- Rides on a gripper's lead screw, M8 x 1.25 in steel, and swings two finger cranks. It must not turn with the screw.
- Datum: screw axis.
- Each crank has a Ø4 pin, which wanders between 13.0 and 19.5 mm from the axis as the crank swings, one on each side. The cranks' forks are 14.6 apart inside and straddle the block.
- It moves 16.1 mm in a window 49 wide and 29.7 long, and ends the opening stroke by landing on the window's front edge.
- Force along the screw: 280 N, 500 N at peak. Screw speed about 290 rpm, greased.
- The screw may end 2 mm short of the block's front face when fully open.
- 100 a year.

It is nut, slider and stop in one, and it rubs on steel in two places. Phosphor bronze runs well against both with grease, and the block is small enough to mill from bar.

It is 14 mm thick. The forks pass with 0.3 mm on either side and keep it from turning, so it needs no guide. At 47 mm wide it clears the window by 1 mm a side. At 12 mm long it leaves 1.6 mm when shut. When fully open, about 9 mm of thread still engage.

Two slots, 4.06 mm wide and open at the ends, let the pins wander. They begin 10.5 mm from the axis, which gives the innermost pin half a millimetre and leaves 6.5 mm of metal beside the thread. Each pin touches its slot's flat wall along a line 14 mm long. At peak its 250 N give a contact stress of √(250 x 81,000 / (π x 14 x 2)) = 480 MPa, where 81,000 MPa is the contact modulus of steel on bronze and 2 mm the pin's radius. Under a line the metal begins to give at about 1.7 times its yield strength, so the bar must be hard-drawn, with a yield strength of 300 MPa or more.

The part in build123d (millimetres):

```python
"""Nut block."""

import math
from collections import namedtuple
from build123d import *

BACK = (0, 1, 0)
CUT = Mode.SUBTRACT


def about(middle, half):
    return (middle - half, middle + half)


def along(a, b, run, depth=0):
    """The point that lies run along the line from a to b, and depth to its left."""
    length = math.dist(a, b)
    dx, dy = (b[0] - a[0]) / length, (b[1] - a[1]) / length
    return (a[0] + dx * run - dy * depth, a[1] + dy * run + dx * depth)


PITCH = {2.5: 0.45, 3: 0.5, 4: 0.7, 5: 0.8, 6: 1, 8: 1.25}
LEAD_SCREW_D = 8
PALM_WINDOW = 24.5
PALM_T = 14
PIN = 4
NUT_BLOCK_H = 12
Bore = namedtuple("Bore", "kind size at way depth through head")
BORES = []


def prism(outline, z0, z1, radius=0, plane=Plane.XY, mode=Mode.ADD):
    """Extrudes a polygon from z0 to z1. A corner (x, y, r) has a radius of its own."""
    with BuildSketch() as section:
        Polygon(*[corner[:2] for corner in outline], align=None)
        for x, y, *own in outline:
            if r := (own[0] if own else radius):
                fillet(section.vertices().sort_by_distance((x, y, 0))[0], r)
    raised(section.sketch, z0, z1, plane, mode)


def raised(sketch, z0, z1, plane=Plane.XY, mode=Mode.ADD):
    extrude(plane.offset(z0).location * sketch, z1 - z0, dir=plane.z_dir, mode=mode)


def block(xs, ys, zs, radius=0, plane=Plane.XY, mode=Mode.ADD):
    prism([(xs[0], ys[0]), (xs[1], ys[0]), (xs[1], ys[1]), (xs[0], ys[1])], *zs, radius, plane, mode)


def slots(pairs, width, z0, z1, plane=Plane.XY, mode=CUT):
    with BuildSketch() as section:
        for a, b in pairs:
            SlotCenterPoint(along(a, b, math.dist(a, b) / 2), b, width)
    raised(section.sketch, z0, z1, plane, mode)


def bored(kind, size, spots, way, depth, outline, through, head=0):
    """Cuts one tool's outline of (diameter, depth) into the face that looks along way."""
    BORES.extend(Bore(kind, size, tuple(spot), tuple(way), depth, through, head) for spot in spots)
    points = [(0, 0, 0), *((d / 2, 0, -down) for d, down in outline)]
    tool = Solid.revolve(Face(Wire.make_polygon(points)), 360, Axis.Z)
    add([tool.moved(Plane(spot, z_dir=way).location) for spot in spots], mode=CUT)


def tapped(size, spots, way, depth, through=False):
    core, bottom = size - PITCH[size], depth + 2 * PITCH[size]
    end = [(0, depth)] if through else [(core, depth), (core, bottom), (0, bottom + 0.18 * core)]
    bored("tap", size, spots, way, depth, [(size, 0), (size, depth), *end], through)


half = PALM_WINDOW - 1
with BuildPart() as nut:
    block(about(0, half), about(0, NUT_BLOCK_H / 2), about(0, PALM_T / 2), 2)
    slots([((side * 12.5, 0), (side * 30, 0)) for side in (1, -1)], PIN + 0.06, *about(0, PALM_T / 2))
    tapped(LEAD_SCREW_D, [(0, NUT_BLOCK_H / 2, 0)], BACK, NUT_BLOCK_H, True)

result = nut.part
```
